Between the lifting joint and the swinging joint of a robot's arm, a pair of these forms the link, one on each side, and twenty are needed a year for indoor use. With the lifting axis as datum, each bolts at 0 mm to a horn 18 mm across with four M2 threads on a 9 mm square round a hub 7.7 mm across and 2.4 mm high, and at 46 mm to the next housing with the same pattern round a boss as wide and 2 mm high, on a seat sunk 2 mm into the housing, 18.3 mm high and with a round end about the boss; the seats lie 15 mm from the arm's centreline and the arm may be 36 mm wide here, screw heads aside. The lifting servo stalls at 0.64 N m, and on one side its lead comes out through the hub, with a plug of 8 x 2.6 mm that has to pass through the plate.

One plate may have to carry the full 0.64 N m, as only one of the two horns is driven. In 2 mm aluminium, 18 mm high, the section through the inner screw holes has about 87 mm³, so the stress is some 7 MPa. Thickness is therefore set by stiffness and by keeping the arm to 34 mm, inside the room given.

The outline is a plain slot shape, 64 x 18 mm, with round ends that follow the horn and stay clear as the joint turns. In the housing's recess it has 0.15 mm to spare on each side. It is laser-cut, and both screw patterns are drilled in a jig so that they stay square to each other.

An 8 mm hole at each end fits over the 7.7 mm hub or boss. The plug's diagonal is 8.4 mm and would not pass, so a notch 3 mm wide runs from one hole to 6 mm from its centre. All plates have it, so left and right are the same piece.

CAD program (build123d, mm):

```python
"""Side plate."""

from build123d import *

M2_CLEAR = 2.2
HORN_SQUARE, HORN_CLEAR = 9, 8
PLATE_CENTRES, PLATE_W, PLATE_T, NOTCH_W, NOTCH_REACH = 46, 18, 2, 3, 6
HORN_HOLES = [(x * HORN_SQUARE / 2, y * HORN_SQUARE / 2) for x in (-1, 1) for y in (-1, 1)]

with BuildPart() as plate:
    with BuildSketch():
        with Locations((PLATE_CENTRES / 2, 0)):
            SlotCenterToCenter(PLATE_CENTRES, PLATE_W)
        with Locations((NOTCH_REACH / 2, 0)):
            SlotOverall(NOTCH_REACH, NOTCH_W, mode=Mode.SUBTRACT)  # lets the servo's plug through
        with Locations((0, 0), (PLATE_CENTRES, 0)):
            Circle(HORN_CLEAR / 2, mode=Mode.SUBTRACT)
            with Locations(*HORN_HOLES):
                Circle(M2_CLEAR / 2, mode=Mode.SUBTRACT)
    extrude(amount=PLATE_T)

result = plate.part
```
